- Function: middle reduction in a micro servo. It turns freely on the output's 1.00 mm steel shaft and also passes any push on the output down to the case.
- Heights from the deck: support hub at 1.10, raised deck round it at 1.00, underside of the output gear at 4.20.
- Driver: 10 teeth, module 0.2, 20°, tips 2.5 mm, ending at 2.35. The wheel below it ends at 0.95. Reduction 3.4:1.
- Driven wheel: 27 teeth, module 0.24, 25°, tips 6.85 mm, from 2.40 to 4.00. Reduction 3:1.
- Both mates are on one axis, 4.4 mm away, ±0.055.
- The cover's side walls leave a radius of 3.65 mm.
- At stall: 3.2 N from the driver, 8.8 N on the driven wheel. Stall lasts seconds.
- Humid air, greased.
- 300,000 a year.

Wheel and pinion are one nylon moulding, with 34 and nine teeth from the two reductions. The gear is 3.0 mm tall, from 1.15 to 4.15, so it has 0.05 mm at each end. A push on the output closes those gaps and goes straight down into the hub.

The wheel is 1.05 mm wide and keeps 0.2 from the wheels above and below. Its tips, at 6.95 mm, clear the side walls by about 0.18.

The pinion is the loaded end. I shift its teeth outward by 0.7 module to thicken the roots. I estimate 53 MPa there at stall with the load at the tip. Nylon yields near 80 dry but near 45 damp, so stall in humid air is to be tested. The bore is 1.04 mm and leaves 0.365 under the roots.

Three gates sit in pockets 0.35 mm deep in the underside, so their stubs can't rub on the deck 0.15 below.

CAD program (FreeCAD, mm):

```python
"""Third gear. Z = 0 is the wheel's underside, 1.15 mm above the deck."""

import math
import FreeCAD as App
import Part
from FreeCAD import Vector

RUN_PLAY = 0.04
END_PLAY = 0.05
MAIN_CENTRES = 4.4
FIRST_CENTRES, MOTOR_CENTRES = 4.1, 3.22  # of the two reductions ahead of this gear's
TIP_CLEARANCE = 0.09  # with the backlash, it keeps each mesh free at the closest centres and with damp nylon
ROOT_ROUND = 0.5  # in modules; the round root of a wheel reaches so high


class Mesh:
    def __init__(self, module, pressure_angle, pinion, wheel, pinion_tip, wheel_tip, centres, shift, backlash, relief=0):
        self.module, self.pressure_angle = module, pressure_angle
        self.pinion, self.wheel = pinion, wheel
        self.pinion_tip, self.wheel_tip = pinion_tip, wheel_tip
        self.centres, self.shift = centres, shift
        self.backlash, self.relief = backlash, relief


MESHES = [
    Mesh(0.14, 22.5, 10, 36, 1.76, 5.16, MOTOR_CENTRES, 0.55, 0.07),
    Mesh(0.2, 20, 9, 32, 2.3, 6.6, FIRST_CENTRES, 0.4, 0.07, relief=0.02),
    Mesh(0.2, 20, 10, 34, 2.5, 6.95, MAIN_CENTRES, 0.35, 0.08, relief=0.03),
    Mesh(0.24, 25, 9, 27, 2.83, 6.85, MAIN_CENTRES, 0.7, 0.08),
    Mesh(0.3, 25, 8, 21, 3.15, 6.75, MAIN_CENTRES, 0.4, 0.08, relief=0.01),
]
GEAR3_FACES = (1.15, 2.2)
OUTPUT_FACES = (4.2, 6.6)
GATES, GATE_RADIUS, GATE_POCKET_D, GATE_POCKET_H = 3, 1.7, 0.7, 0.35
MARK_D, MARK_H, MARK_RADIUS = 0.9, 0.04, 2.2  # ejector marks on gears 2 and 3
SHAFT_D = 1


def polar(radius, degrees, z=0):
    return Vector(radius * math.cos(math.radians(degrees)), radius * math.sin(math.radians(degrees)), z)


def involute(angle):
    return math.tan(angle) - angle


def spline(points):
    curve = Part.BSplineCurve()
    curve.interpolate(points)
    return curve.toShape()


def toothed(mesh, teeth, shift, tip_d, root_d, root_round=0):
    """Outline of an involute spur gear with a tooth on +x and fully round roots."""
    module, backlash, alpha, pitch = mesh.module, mesh.backlash, math.radians(mesh.pressure_angle), 360 / teeth
    base, root, tip = module * teeth / 2 * math.cos(alpha), root_d / 2, tip_d / 2
    at_base = (math.pi / 2 + 2 * shift * math.tan(alpha) - backlash / 2 / module) / teeth + involute(alpha)
    start = max(base, root + root_round * module)
    flank = [(r, math.degrees(at_base - involute(math.acos(base / r)))) for r in (start + (tip - start) * (k / 4) ** 1.5 for k in range(5))]
    foot, land = flank[0][1], flank[-1][1]
    edges = []
    for middle in (k * pitch for k in range(teeth)):
        edges += [
            spline([polar(r, middle - half) for r, half in flank]),
            Part.Arc(polar(tip, middle - land), polar(tip, middle), polar(tip, middle + land)).toShape(),
            spline([polar(r, middle + half) for r, half in reversed(flank)]),
            Part.Arc(polar(start, middle + foot), polar(root, middle + pitch / 2), polar(start, middle + pitch - foot)).toShape(),
        ]
    return Part.Face(Part.Wire(edges))


def root_against(mesh, mate_tip):
    return 2 * (mesh.centres - TIP_CLEARANCE) - mate_tip


def pinion_outline(mesh):
    return toothed(mesh, mesh.pinion, mesh.shift, mesh.pinion_tip, root_against(mesh, mesh.wheel_tip) - 2 * mesh.relief)


def wheel_outline(mesh):
    """The wheel takes the profile shift that closes the centre distance."""
    alpha, teeth = math.radians(mesh.pressure_angle), mesh.pinion + mesh.wheel
    working = math.acos(mesh.module * teeth / 2 * math.cos(alpha) / mesh.centres)
    shift = (involute(working) - involute(alpha)) * teeth / 2 / math.tan(alpha) - mesh.shift
    return toothed(mesh, mesh.wheel, shift, mesh.wheel_tip, root_against(mesh, mesh.pinion_tip), ROOT_ROUND)


def compound_gear(stage, faces, height, bore):
    """Wheel and pinion in one piece, from the wheel's flat face up."""
    wheel = wheel_outline(MESHES[stage - 1]).extrude(Vector(0, 0, faces[1] - faces[0]))
    pinion = pinion_outline(MESHES[stage]).extrude(Vector(0, 0, height))
    body = wheel.fuse(pinion).removeSplitter()
    return body.cut(Part.makeCylinder(bore / 2, height + 2, Vector(0, 0, -1)))


def gate_pockets():
    """They keep the gates' marks off what the wheel's flat face passes"""
    return [
        Part.makeCone(GATE_POCKET_D / 2 + GATE_POCKET_H / 2, GATE_POCKET_D / 2, GATE_POCKET_H, polar(GATE_RADIUS, k * 360 / GATES))
        for k in range(GATES)
    ]


def ejector_marks(faces):
    return [
        Part.makeCylinder(MARK_D / 2, MARK_H, polar(MARK_RADIUS, (k + 0.5) * 360 / GATES, faces[1] - faces[0] - MARK_H))
        for k in range(GATES)
    ]


# The end of its pinion is the output's thrust face
gear = compound_gear(3, GEAR3_FACES, OUTPUT_FACES[0] - END_PLAY - GEAR3_FACES[0], SHAFT_D + RUN_PLAY)
for tool in gate_pockets() + ejector_marks(GEAR3_FACES):
    gear = gear.cut(tool)

result = gear
Part.show(result)
```
